Please design the base that holds an upright steel plate on the lid of a pump's tank. The upright carries the air filter and an air valve.

Datum: midway between two M6 lid screws, which stand at y = ±40 mm; x points forward. The lid ends at x = −10. A round motor flange comes as close as x = 35, and cage plates begin at y = ±85. The upright is 110 mm wide and 6 mm thick, centred on y = 0, with its rear face at x = 9, and is welded on.

The screws are 20 mm long with 10 mm heads; lid and gasket use 6.8 mm, and the tank's thread needs 8 mm. Someone tugging the air hose may pull 100 N backward, 158 mm above the base. 500 a year, in oil mist and weather.

A backward tug of 100 N at 158 mm makes 15.8 Nm. The base then tips on its rear edge, only 10 mm behind the screws, so they must hold about 1,600 N between them, which two M6 screws do easily.

The same 15.8 Nm bends the plate along the screw row. With two 6.6 mm holes, 96.8 mm of width is left; at 5 mm thickness the section modulus is 403 mm³ and the stress 39 MPa. Mild steel S235 takes that and welds readily. The screw length allows no more than 5.2 mm.

The plate is 110 mm wide, to match the upright, and 40 mm deep. It runs from the lid's edge to x = 30, which leaves 5 mm to the flange and a ledge of 15 mm in front of the upright. It is a plain laser-cut rectangle with 2 mm corners, tumbled, and powder coated after welding.

The part in CadQuery (millimetres):

```python
"""Bracket foot."""

import cadquery as cq

LEG_X = 177
PLATE_T = 5
SCREW_IN = 12
TANK_L = 356
RIM_R = 3
COVER_L = TANK_L - 2 * RIM_R
ROW_X = LEG_X - SCREW_IN
END_Y = 40
BRACKET_W = 110
BRACKET_FOOT = 40

result = (
    cq.Workplane("XY")
    .moveTo(ROW_X + (BRACKET_FOOT - COVER_L) / 2, 0)
    .rect(BRACKET_FOOT, BRACKET_W)
    .extrude(PLATE_T)
    .edges("|Z")
    .fillet(2)
    .faces(">Z")
    .workplane(origin=(0, 0, PLATE_T))
    .pushPoints([(0, -END_Y), (0, END_Y)])
    .hole(6.6)
)
```
